Design the plate that closes one end of an oil tank's bottom tray and takes the drain pipe; 300 a year. Datum: the tray's underside, on the centreline.

- Tray: 740 mm wide outside, with an 8 mm floor; 18 mm radii at its lower corners. The plate covers its cut end.
- End wall: 1.5 mm steel sheet, 1,000 mm high, against the plate's outer face. Its lower edge is 80 mm up and needs a 10 mm lap.
- Drain pipe: 33.7 mm outside, on the centreline, to a valve with an 18 mm bore on the same axis. At most 15 mm of oil may stay.
- An earthing boss, 30 mm across, sits outside, 280 mm to one side and 35 mm up.
- Loads: 40 kPa of oil on the plate, and the wall pushes its lap outward with 35 kPa × 500 mm = 17.5 N/mm. Factor 1.5 against yield. Outdoors.

The drain's height comes from the valve, whose bore is narrower than the pipe. With the axis 27 mm above the underside, or 19 mm above the floor, the 18 mm bore leaves 19 − 9 = 10 mm of oil. A 34 mm hole would take a pipe of nominal size, but pipe is supplied to ±0.5 mm and may measure 34.2 mm, which would not go in. The hole is therefore 35 mm, which leaves the largest pipe 0.8 mm of play; its lower edge is still 1.5 mm above the floor.

Thickness follows from the wall's push, which bends the plate about the floor. The lap's middle is 77 mm above the floor, so 8 mm plate has 17.5 × 77 / (8² / 6) = 126 MPa. The oil on the plate itself adds about 13. S235 allows 157; 6 mm plate would have 225 from the wall alone.

The part is flat, so it is laser cut from S235 plate, hole included. It is 740 × 90 mm: the height gives the 10 mm lap, and the 18 mm lower corners follow the tray's bends.

The model, in CadQuery:

```python
"""Drain end, lying on its inner face: y is up from the tray's underside, z points outward.

BASE_H, FLOOR_Z and DRAIN_Z are heights above the ground, which is 140 mm below the underside.
"""

import cadquery as cq

TANK_W = 740
PLATE = 8  # for 0.3 bar above the oil's head
DEBURR = 0.3  # cut edges that a hand meets are dressed with a flap disc
BASE_H = 140
TRAY_H, TRAY_BEND_R = 90, 10
FLOOR_Z = BASE_H + PLATE
DRAIN_HOLE = 35  # the 33.7 mm pipe may measure 34.2 mm
DRAIN_Z = FLOOR_Z + 19


def make_tray_end():
    return (
        cq.Workplane("XY")
        .box(TANK_W, TRAY_H, PLATE, centered=(True, False, False))
        .edges("|Z and <Y")
        .fillet(TRAY_BEND_R + PLATE)
        .faces("|Z")
        .edges()
        .chamfer(DEBURR)
    )


result = (
    make_tray_end()
    .faces(">Z")
    .workplane(origin=(0, DRAIN_Z - BASE_H, 0))
    .hole(DRAIN_HOLE)
)
```
